Used water runs into a tank that staff pull out of a cart and empty. It needs a lid. The tank's top is z = 0; it is about 298 mm wide and 304 mm deep there, with a mouth of 236 × 242 mm. A separate ring, bonded under your part, centres it in the mouth. A 10 mm hose ends 20 mm above the tank's top, 140 mm behind the tank's front, in the middle, and must drip in without being connected. To come out, the tank is first lifted 11 mm and then pulled forward under that hose. The bay is 350 mm wide, and the cart's outer face is 18 mm in front of the tank. Staff should see how full the tank is, and lift the lid with wet gloves. 150 a year.

A clear, flat plate answers most of this: acrylic, cut by laser from 4 mm sheet. Clear sheet shows the level from above, and the ring below bonds to it well.

Thickness is limited by the hose. Lifted 11 mm, the tank leaves 20 − 11 = 9 mm under it; the 4 mm lid still passes with 5 mm to spare.

The plate is 312 mm wide, so it covers the tank's rim all round and clears the bay by 19 mm on each side. At the front a tongue about 170 mm wide stands out another 8 mm as a place for the fingers. It ends 6 mm behind the cart's face.

A 50 mm hole lies under the hose's end. With a 10 mm hose that allows 20 mm of error in any direction, so the tank needn't be set back exactly.

The model, in build123d:

```python
"""Drain lid. Heights count from the floor: the tank's top, z = 0 in the brief, is z = 535 here. The tank's front is y = -270."""

import math
from types import SimpleNamespace as Sizes
from build123d import *

Z = Vector(0, 0, 1)
ORIGIN = Vector(0, 0, 0)
ADD = Mode.ADD
CUT = Mode.SUBTRACT


def outline(points, inset=0):
    """A face through (x, y) or (x, y, corner radius), counter-clockwise, moved in by inset."""
    spots, runs = [Vector(p[0], p[1]) for p in points], []
    for k, spot in enumerate(spots):
        a, b = (spot - spots[k - 1]).normalized(), (spots[(k + 1) % len(spots)] - spot).normalized()
        turn = math.atan2(a.cross(b).Z, a.dot(b))
        side, inward = math.copysign(1, turn), Z.cross(a + b).normalized()
        spot += inward * (inset / math.cos(turn / 2))
        r = max(points[k][2] - side * inset, 0) if len(points[k]) > 2 and points[k][2] else 0
        reach = r * math.tan(abs(turn) / 2)
        runs.append((spot - a * reach, spot + inward * (side * r * (1 / math.cos(turn / 2) - 1)), spot + b * reach, r))
    edges = []
    for before, (start, middle, end, r) in zip(runs[-1:] + runs, runs):
        edges += [Edge.make_line(before[2], start)] if (start - before[2]).length > 1e-6 else []
        edges += [Edge.make_three_point_arc(start, middle, end)] if r else []
    return Face(Wire(edges))


def oblong(x0, x1, y0, y1, r=0):
    return [(x0, y0, r), (x1, y0, r), (x1, y1, r), (x0, y1, r)]


def disc(r, at=ORIGIN):
    return Face(Wire.make_circle(r, Plane(at)))


def slab(face, start, end, mode=ADD, plane=Plane.XY):
    """Extrudes a sketch between two heights over its plane."""
    extrude(plane.offset(start) * face, end - start, dir=plane.z_dir, mode=mode)


def drill(holes, lead=0.5):
    """Cuts the holes, each from a little above its mouth."""
    tools = []
    for h in holes:
        r, core = h.d / 2, (h.d - h.pitch) / 2
        mouth = [(h.recess[0] / 2, -lead), (h.recess[0] / 2, h.recess[1]), (r, h.recess[1])] if h.recess else [(h.sink / 2 + lead, -lead), (r, h.sink / 2 - r)] if h.sink else [(r, -lead)]
        floor = [(r, h.thread), (core, h.thread)] if h.thread and h.blind else []
        floor += [(core, h.depth), (0, h.depth + 0.6 * core)] if h.blind else [(r, h.depth), (0, h.depth)]
        tools.append(Solid.revolve(Plane.XZ * outline([(0, -lead), *mouth, *floor]), 360, Axis.Z).moved(Location(Plane(h.at, z_dir=h.along))))
    if tools:
        add(tools, mode=CUT)


DRAIN_TANK = Sizes(half=152, front=-270, back=40, top=535, wall=4, r=30)
DRAIN_AT = Vector(0, -130)
DRAIN_HOLE = 50


def tank_outline(tank, grow=0):
    return outline(oblong(-tank.half, tank.half, tank.front, tank.back, tank.r - 12), -grow)


def drain_lid_outline():
    """With a tongue at the front to lift it by."""
    front = DRAIN_TANK.front
    return tank_outline(DRAIN_TANK, 4) + outline([(-100, front), (-84, front - 12, 8), (84, front - 12, 8), (100, front)]) - disc(DRAIN_HOLE / 2, DRAIN_AT)


face = drain_lid_outline()
z = DRAIN_TANK.top
thickness = 4
holes = ()

with BuildPart() as part:
    slab(face, z, z + thickness)
    drill(holes)

result = part.part
```
